In a glass lifter whose chassis slides sideways on its front axle body, this upright lengthwise member joins the chassis' front beam to two level 40 mm guide bars, which run in bosses of 60 mm outside diameter with axes 50 and 320 mm ahead of the beam's front face. The beam's face reaches from 65 mm below the bars' axes to 57 mm above, and the shift actuator pushes sideways with 4.5 kN on a clevis with a foot 47 mm long and 55 mm high, centred 280 mm ahead of the beam and 115 mm above the bars. An 8 mm tie plate is welded between this member and its counterpart on the left, from 120 to 250 mm ahead of the beam and from 37 to 45 mm below the bars' axes. With a pane swung to one side, about 9 kN of wheel load comes up through this member, 450 mm ahead of the beam; it works outdoors, and 300 are needed a year.

Wheel load bends this member upward as a cantilever from the beam, so it wants height in its own plane. A 12 mm S355 plate about 110 mm high does that. The worst section is at the rear boss hole, where 9 kN × 0.40 m gives 3.6 kN m and about 190 MPa in the plate alone, just over half the yield.

The actuator pushes across the plate, so the ear that carries its clevis bends the weak way. The ear is 68 mm wide at the top and spreads to 100 mm at its root, 63 mm below the push. There, 4.5 kN gives 118 MPa. The same push bends the whole plate sideways. Alone, it would see 4.5 kN × 0.28 m = 1.26 kN m at the beam, about 470 MPa and past yield, so it must not be loaded before the tie is welded in. The tie makes a stiff frame of the two members: over the 120 mm between beam and tie each takes 2.25 kN × 0.06 m = 135 N m, about 50 MPa.

The boss holes are 60.3 mm, a sliding fit for welding, and the front end leaves 12 mm of plate round the front boss. One laser-cut profile includes the ear, so there is no weld at its root.

The part in build123d (millimetres):

```python
"""Right keel, lying flat. x runs rearward, with the beam's front face at x = 450; y runs up, with the guide bars' axes at y = 205; the clevis stands on the face at z = 12."""

from build123d import *

Z = Vector(0, 0, 1)
CUT = Mode.SUBTRACT
PIN_PLAY = 0.3
AXLE_Z = 205
GUIDE_YS = (130, 400)
KEEL_T = 12
SHIFT_Y, SHIFT_Z = 170, 320
FLOOR_Z = 150
BASE_FRONT = 462
BEAM_T = 12
BEAM_TOP = 262


def way(place, direction):
    return tuple((place * Pos(direction)).position - place.position)


def outline(*corners):
    """A face through corners (u, v) or (u, v, radius)."""
    area = sum(a[0] * b[1] - b[0] * a[1] for a, b in zip(corners, corners[1:] + corners[:1]))
    corners = corners if area > 0 else corners[::-1]
    with BuildSketch() as sketch:
        Polygon(*[c[:2] for c in corners], align=None)
        for c in corners:
            if len(c) > 2 and c[2]:
                fillet(sketch.vertices().sort_by_distance((c[0], c[1], 0))[0], c[2])
    return sketch.sketch


def disc(d, at=(0, 0)):
    with BuildSketch() as sketch:
        with Locations(at):
            Circle(d / 2)
    return sketch.sketch


def raise_(sketch, low, high, place=Location(), mode=Mode.ADD):
    """Extrudes a sketch between two heights of its place."""
    extrude(place * Pos(0, 0, low) * sketch, high - low, dir=way(place, Z), mode=mode)


def holes(d, *centres, place=Location(), low=-1, high=60):
    for centre in centres:
        raise_(disc(d, centre), low, high, place, CUT)


def flat_plate(sketch, t, *drilled):
    """A cut plate with holes: each entry of drilled is (diameter, centre, centre, ...)."""
    with BuildPart() as plate:
        raise_(sketch, 0, t)
        for d, *centres in drilled:
            holes(d, *centres)
    return plate.part


def keel(*ear):
    shape = outline((BASE_FRONT - BEAM_T, FLOOR_Z - 5), (BASE_FRONT - BEAM_T, BEAM_TOP - 5), *ear, (88, BEAM_TOP - 5, 30), (88, FLOOR_Z + 5, 30))
    return flat_plate(shape, KEEL_T, (60 + PIN_PLAY, *[(y, AXLE_Z) for y in GUIDE_YS]))


result = keel((SHIFT_Y + 55, BEAM_TOP - 5, 10), (SHIFT_Y + 34, SHIFT_Z + 33, 8), (SHIFT_Y - 34, SHIFT_Z + 33, 8), (SHIFT_Y - 45, BEAM_TOP - 5, 5))
```
